The shoulder reducer of a small robot arm is open at its back, and this part must keep the grease in while letting a fitter add grease, and reach an M6 screw with a 10 mm head in the shaft's end, without removing it. On the reducer's axis, the flat back face is a steel ring 142 mm across with an opening of 82 mm, and twelve evenly spaced M5 screws on a 132 mm circle pass through this part and the ring into the turret. Part and ring stand still relative to each other, the grease is not under pressure, and the yearly need is 200.

Nothing moves against this face, so a flat disc with a static seal is enough. It is cut by laser from 3 mm 6061-T6, 141.4 mm across, which keeps it just inside the ring, with twelve 5.5 mm holes.

The seal is an O-ring of 2 mm cord in a face groove of 120 mm mean diameter, milled in soft jaws. The groove is 1.5 mm deep, which squeezes the cord by 25% and leaves 1.5 mm of metal behind it. It lies on the solid part of the ring, between the opening and the screws, with 1.9 mm of land to the nearest hole.

A 12 mm hole in the centre passes the M6 screw's head and a grease nozzle. A bought rubber plug closes it.

CAD program (FreeCAD, mm):

```python
"""J2 reducer cap."""

import math
import FreeCAD as App
import Part
from FreeCAD import Vector

UP = Vector(0, 0, 1)
GROOVE_WIDTH = 2.7
GROOVE_DEPTH = 1.5
CLEAR = {3: 3.4, 4: 4.5, 5: 5.5, 6: 6.6, 8: 9, 10: 11}

# size 32
RING_D = 142
RING_CIRCLE = 132
COUNT = 12
CAP_T = 3


def ring(circle, count, start=0.0):
    angles = [math.radians(start + 360 * k / count) for k in range(count)]
    return [Vector(circle / 2 * math.cos(a), circle / 2 * math.sin(a), 0) for a in angles]


def groove(d):
    """A face groove for an O-ring of that mean diameter."""
    a, b = (d - GROOVE_WIDTH) / 2, (d + GROOVE_WIDTH) / 2
    base = Vector(0, 0, -0.3)
    height = GROOVE_DEPTH + 0.3
    return Part.makeCylinder(b, height, base).cut(Part.makeCylinder(a, height, base))


CAP_SEAL = 120
REDUCER_CAP_SPOTS = ring(RING_CIRCLE, COUNT, 180 / COUNT)


def discs(spots, d):
    return [Part.Wire(Part.makeCircle(d / 2, spot, UP)) for spot in spots]


ORIGIN = Vector(0, 0, 0)
CAP_PORT = 12  # for grease, and for the screw in the J2 motor's shaft

blank = Part.Face(discs([ORIGIN], RING_D - 0.6)[0])
holes = [Part.Face(w) for w in discs(REDUCER_CAP_SPOTS, CLEAR[5]) + discs([ORIGIN], CAP_PORT)]

part = blank.extrude(UP * CAP_T)
part = part.cut([hole.extrude(UP * CAP_T) for hole in holes])
part = part.cut(groove(CAP_SEAL))

result = part
Part.show(result)
```
